Eight lubrication points on a threading unit are fed from one 20 bar oil line. This part splits the flow and carries the metering valves. Datum: midway between its two fixing holes, on the housing's top face.

- Housing: two M6 threads, 12 mm each side. Its top face reaches 17 mm behind the datum. Farther back lies a motor cylinder whose crown is 0.5 mm lower than that face.
- Screw heads stand 19 mm ahead of the datum.
- Eight valves, upright, thread M8 x 1 and 6 mm long, hexagon 10 mm. A spanner must reach each one, and a 4 mm tube leaves its top.
- Supply: fitting M10 x 1, hexagon 12 mm, from the left side.
- Passages must be open to cleaning, with M8 x 1 screw plugs.
- 120 a year.

The part is mostly drilled holes and threads, so it is milled from free-cutting C360 brass, which also resists oil and moisture.

Eight valves in two rows of four, 17 mm apart both ways, leave about 5 mm between hexagon corners. That makes a block 84 x 53 x 22 mm. Its front edge is 9 mm ahead of the fixing holes, clear of the screw heads; the rear overhangs the motor, with a flat underside that clears the crown.

A 7 mm gallery runs under each row from side to side. A third, drilled from the rear, joins both rows to the inlet near the front left. All three lie 7.5 mm above the base and leave 4 mm of floor. Their five open ends take M8 x 1 plugs, so all three can be cleaned. A 4 mm riser links every valve to its gallery.

On the left a lower step, 14 mm high, carries the galleries' ends 18 mm farther out. The two M6 heads are sunk 5 mm.

The model, in build123d:

```python
"""Oil distributor. Its origin is the middle of its lower front edge."""

import math
from build123d import *

NEAR = (-1, 0, 0)
FAR = (1, 0, 0)
REAR = (0, 1, 0)
SIDES = (-1, 1)
PITCH = {3: 0.5, 4: 0.7, 5: 0.8, 6: 1, 8: 1.25, 10: 1.5}
CLEAR = {3: 3.4, 4: 4.5, 5: 5.5, 6: 6.6, 8: 9}
SINK_D = {3: 6, 4: 7.5, 5: 9.5, 6: 11}
POINT = math.tan(math.radians(20))
OIL_W, OIL_FRONT, OIL_REAR, OIL_H = 84, 90, 143, 22
OIL_STEP_X, OIL_STEP_FRONT, OIL_STEP_H = -60, 106, 14
VALVE_APART = 17
VALVE_Y = (114, 131)
VALVE_THREAD = 8
VALVE_X = [(k - 1.5) * VALVE_APART for k in range(4)]
GALLERY_D, RISER_D, GALLERY_Z, INLET_Y, INLET_THREAD, OIL_SCREW_X, OIL_SCREW_Y = 7, 4, 7.5, 98, 10, 12, 99


def pair(x, y, z):
    return [(side * x, y, z) for side in SIDES]


def facing(way, points):
    """Places on a face whose outward normal is way."""
    return [Plane(point, z_dir=way).location for point in points]


VALVES = [(x, y) for x in VALVE_X for y in VALVE_Y]


def half_section(*corners):
    """Half the section of a round piece. Corners: (diameter, z) or (diameter, z, chamfer)."""
    points, out = [Vector(c[0] / 2, 0, c[1]) for c in corners], []
    for k, (corner, point) in enumerate(zip(corners, points)):
        if len(corner) > 2:
            out += [point + (other - point).normalized() * corner[2] for other in (points[k - 1], points[(k + 1) % len(points)])]
        else:
            out.append(point)
    return Face(Wire.make_polygon(out))


def hole(*corners):
    add(Solid.revolve(half_section(*corners), 360, Axis.Z), mode=Mode.SUBTRACT)


def drilled(d, depth, point=0):
    hole((0, 1), (d, 1), (d, -depth), (0, -depth - point * d / 2))


def tapped(d, depth, pitch=None, through=False, above=0):
    pitch = pitch or PITCH[d]
    core, floor = round(d - pitch, 1), depth + 2.5 * pitch
    hole((0, above), (d, above), (d, -depth), *([(0, -depth)] if through else [(core, -depth), (core, -floor), (0, -floor - POINT * core / 2)]))


def counterbored(screw, sink, depth):
    hole((0, 0), (SINK_D[screw], 0), (SINK_D[screw], -sink), (CLEAR[screw], -sink), (CLEAR[screw], -depth), (0, -depth))


at = lambda points: [(x, y - OIL_FRONT, z) for x, y, z in points]
with BuildPart() as block:
    Box(OIL_W, OIL_REAR - OIL_FRONT, OIL_H, align=(Align.CENTER, Align.MIN, Align.MIN))
    with Locations(*at([(OIL_STEP_X, OIL_STEP_FRONT, 0)])):
        Box(-OIL_STEP_X, sum(VALVE_Y) - 2 * OIL_STEP_FRONT, OIL_STEP_H, align=(Align.MIN, Align.MIN, Align.MIN))
    with Locations(*at([(x, y, OIL_H) for x, y in VALVES])):
        tapped(VALVE_THREAD, 7.5, 1)
        drilled(RISER_D, OIL_H - GALLERY_Z)
    with Locations(*facing(NEAR, at([(OIL_STEP_X, y, GALLERY_Z) for y in VALVE_Y]))):  # a gallery under each row of valves
        drilled(GALLERY_D, OIL_W / 2 - OIL_STEP_X)
        tapped(VALVE_THREAD, 8, 1, through=True)
    with Locations(*facing(FAR, at([(OIL_W / 2, y, GALLERY_Z) for y in VALVE_Y]))):
        tapped(VALVE_THREAD, 8, 1, through=True)
    with Locations(*facing(NEAR, at([(-OIL_W / 2, INLET_Y, GALLERY_Z)]))):
        tapped(INLET_THREAD, 7.5, 1)
        drilled(GALLERY_D, VALVE_X[0] + OIL_W / 2 + 4, POINT)
    with Locations(*facing(REAR, at([(VALVE_X[0], OIL_REAR, GALLERY_Z)]))):  # joins the inlet to both rows
        drilled(GALLERY_D, OIL_REAR - INLET_Y)
        tapped(VALVE_THREAD, 7.5, 1, through=True)
    with Locations(*at(pair(OIL_SCREW_X, OIL_SCREW_Y, OIL_H))):
        counterbored(6, 5, OIL_H)

result = block.part
```
